This pin joins a hydraulic cylinder to the tine that it closes on a scrap grab. Measured from the cylinder's middle plane, the cylinder's eye is 40 mm wide with a 40 mm hardened bush, the tine's fork has a 46 mm slot and outer faces at 55 mm each side, and a 10 mm plate with a 40.2 mm bore lies on one of those faces to stop the pin from turning. The cylinder pushes 176 kN and pulls 107 kN, with slow swinging, in grit and rain. It must come out with ordinary tools, and 400 are needed a year.

Bending decides the material. Each fork cheek is 32 mm wide, so its reaction acts 39 mm from the middle, while half the eye's load acts at 10 mm. That makes 88 kN × 29 mm = 2.55 kNm, or about 410 MPa in a 40 mm pin. Mild steel would yield, so it is 42CrMo4, turned, hardened and ground.

The diameter is 39.85 mm, which leaves 0.15 mm of play in a 40 mm bore. The pin is 120 mm long: across the fork and through the 10 mm plate, to which it is welded. 42CrMo4 cracks if it is welded cold, and a cracked weld would let the pin turn and creep out, so the plate and that end of the pin are first heated to about 300 °C and then cool slowly, wrapped up. Turning then happens in the greased bush and not in the fork.

The other end is flush with the fork and has an M20 thread for a screw and washer. With those and the plate's own fixing removed, the pin is driven out towards its plate. Chamfers of 2 mm lead it in.

The part in CadQuery (millimetres):

```python
"""Rod pin."""

import cadquery as cq

M20 = (20, 2.5)  # diameter, pitch
PIN_D = 40
PIN_PLAY = 0.15
PIN_EDGE = 2
FLAG_T = 10
FORK_W = 110
HOLE_D = 17.5
HOLE_DEPTH = 35  # that of the full diameter
THREAD_L = 29

d = PIN_D
z0 = -FORK_W / 2 - FLAG_T
z1 = FORK_W / 2

# The room that the hole takes, with its thread and drill point
drill = (
    cq.Workplane("XZ")
    .polyline([
        (0, z1),
        (M20[0] / 2, z1),
        (M20[0] / 2, z1 - THREAD_L),
        (HOLE_D / 2, z1 - THREAD_L),
        (HOLE_D / 2, z1 - HOLE_DEPTH),
        (0, z1 - HOLE_DEPTH - 0.3 * HOLE_D),
    ])
    .close()
    .revolve(360, (0, 0, 0), (0, 1, 0))
)

result = (
    cq.Workplane("XY")
    .workplane(offset=z0)
    .circle((d - PIN_PLAY) / 2)
    .extrude(z1 - z0)
    .edges("%CIRCLE")
    .chamfer(PIN_EDGE)
    .cut(drill)
)
```
